Between the metal ribs of an unmanned aircraft's wing, this piece holds the skins to shape and hands their lift, about 350 N at 2.5 g, to the spar. Measured from the leading edge, s aft along the flat underside and h up, the wing is 607 mm long and 99 mm thick; the spar is a 70 mm tube at s 188, h 50, and the rear web's front face is at s 409.7. The skins are 0.6 mm thick, doubled by a 0.6 mm strap round the nose, all with 0.1 mm of adhesive, and up to three leads of at most 5 mm run through behind the spar. Moisture gets in. We use 96 a year.

The load is light and everything is bonded, so what I want is a wide, light edge to glue to. Plywood of 9 mm gives that. It is cut by laser, and varnish keeps the damp out. The outer edge and the spar's hole are glued, so there the laser's char is sanded off and no varnish goes on before bonding; the epoxy would otherwise hold to char or varnish and not to the wood.

The outline lies 0.7 mm inside the wing's surface, for skin and adhesive, and steps in by another 0.7 mm round the nose for the strap. It ends square against the rear web.

The spar's hole is 70.4 mm, with 0.2 mm of adhesive all round. It leaves about 13 mm of wood above and 14 below. The joint is π x 70 x 9 = 1,980 mm², so 350 N loads it with only 0.18 MPa. A five-sided window ahead of the spar saves weight. The one behind it, 96 x 40 mm with 18 mm corners, passes the leads with room for their plugs. There is also a 25.4 mm hole at s 372, h 36. It stays empty: the 25 mm pin that it would fit ends nearer the wing's root, before the first of these ribs.

The part in CadQuery (millimetres):

```python
"""Wing rib."""

import math
import cadquery as cq


def sin(degrees):
    return math.sin(math.radians(degrees))


def tan(degrees):
    return math.tan(math.radians(degrees))


FLAT, BOND = 2, 0.1  # between two bends of a skin; the epoxy under it
WING_SKIN = 0.6
WING_ARCS = [(800, 7), FLAT, (100, 18), FLAT, (16, 97), FLAT, (80, 30), FLAT, (210, 20), FLAT, (660, 26)]  # from the underside round the nose
WEDGE = 18
WING_NOSE_R = 24
NOSE_STRAP = (15, 134)
RIB_INSET = WING_SKIN + BOND
SPAR_AT = (188, 50)
SPAR_D = 70
PIN_AT = (372, 36)
PIN_D = 25
BOND_PLAY = 0.4
RIB_LOOM = ((244, 340), (26, 66), 18)
RIB_NOSE_WINDOW = [(44, 17), (136, 12), (136, 84), (90, 78), (44, 62)]
RIB_T = 9
WEB_AHEAD = 46


def toward(heading):
    return cq.Vector(math.cos(math.radians(heading)), sin(heading), 0)


def circle(point, d):
    return cq.Sketch().push([point]).circle(d / 2)


def window(u, v, radius):
    centre = (sum(u) / 2, sum(v) / 2)
    return cq.Sketch().push([centre]).rect(u[1] - u[0], v[1] - v[0]).reset().vertices().fillet(radius)


def polygon(points, radius=0):
    face = cq.Sketch().polygon([*points, points[0]])
    return face.vertices().fillet(radius) if radius else face


def contour(start, heading, steps, inset=0):
    """Edges of a path of flats (length) and clockwise arcs (outer radius, degrees), moved inward by inset."""
    here, edges = cq.Vector(start) + toward(heading - 90) * inset, []
    for step in steps:
        if isinstance(step, tuple):
            radius, turn = step[0] - inset, step[1]
            centre = here + toward(heading - 90) * radius
            middle = centre + toward(heading + 90 - turn / 2) * radius
            end = centre + toward(heading + 90 - turn) * radius
            edges.append(cq.Edge.makeThreePointArc(here, middle, end))
            heading -= turn
        else:
            end = here + toward(heading) * step
            edges.append(cq.Edge.makeLine(here, end))
        here = end
    return edges


def stretch(path, begin, end):
    """The part of a path between two angles through which it has turned."""
    (start, heading, steps), angle, before, kept = path, 0, [], []
    for step in steps:
        if isinstance(step, tuple):
            enters, leaves = (min(max(a - angle, 0), step[1]) for a in (begin, end))
            before += [(step[0], enters)] * (enters > 0)
            kept += [(step[0], leaves - enters)] * (leaves > enters)
            angle += step[1]
        elif angle <= end:
            (before if angle < begin else kept).append(step)
    return contour(start, heading, before)[-1].endPoint() if before else start, heading - begin, kept


def strip(path, thickness, inset=0):
    """The section of a sheet whose outside follows a path."""
    outer, inner = contour(*path, inset), contour(*path, inset + thickness)
    far = cq.Edge.makeLine(outer[-1].endPoint(), inner[-1].endPoint())
    near = cq.Edge.makeLine(inner[0].startPoint(), outer[0].startPoint())
    return cq.Sketch().face(cq.Wire.assembleEdges([*outer, far, *reversed(inner), near]))


def room(path, inset=0):
    """What a path encloses, closed by a straight line."""
    edges = contour(*path, inset)
    closing = cq.Edge.makeLine(edges[-1].endPoint(), edges[0].startPoint())
    return cq.Sketch().face(cq.Wire.assembleEdges([*edges, closing]))


WING_FLAT = -cq.Wire.assembleEdges(contour((0, 0), 180, WING_ARCS)).BoundingBox().xmin
WING_BACK = contour((WING_FLAT, 0), 180, WING_ARCS)[-1].endPoint()
CHORD = WING_BACK.x + WING_BACK.y / tan(WEDGE)
WING_HINGE = (CHORD - WING_NOSE_R / tan(WEDGE / 2), WING_NOSE_R)
WEB_S = WING_HINGE[0] - WEB_AHEAD


def wing_path(short):
    """The wing's outside, ending on both faces that far short of where they would meet."""
    return (CHORD - short, 0), 180, [CHORD - short - WING_FLAT, *WING_ARCS, WING_BACK.y / sin(WEDGE) - short]


def plate(sketch):
    """A sketch as thick as the rib."""
    return cq.Workplane("YZ", origin=(-RIB_T / 2, 0, 0)).placeSketch(sketch).extrude(RIB_T)


strap = strip(stretch(wing_path(30), NOSE_STRAP[0] - 1, NOSE_STRAP[1] + 1), 2 * RIB_INSET)

result = (
    plate(room(wing_path(30), RIB_INSET))
    .intersect(plate(polygon([(-10, -10), (WEB_S, -10), (WEB_S, 120), (-10, 120)])))
    .cut(plate(strap))
    .cut(plate(circle(SPAR_AT, SPAR_D + BOND_PLAY)))
    .cut(plate(circle(PIN_AT, PIN_D + BOND_PLAY)))
    .cut(plate(polygon(RIB_NOSE_WINDOW, 10)))
    .cut(plate(window(*RIB_LOOM)))
)
```
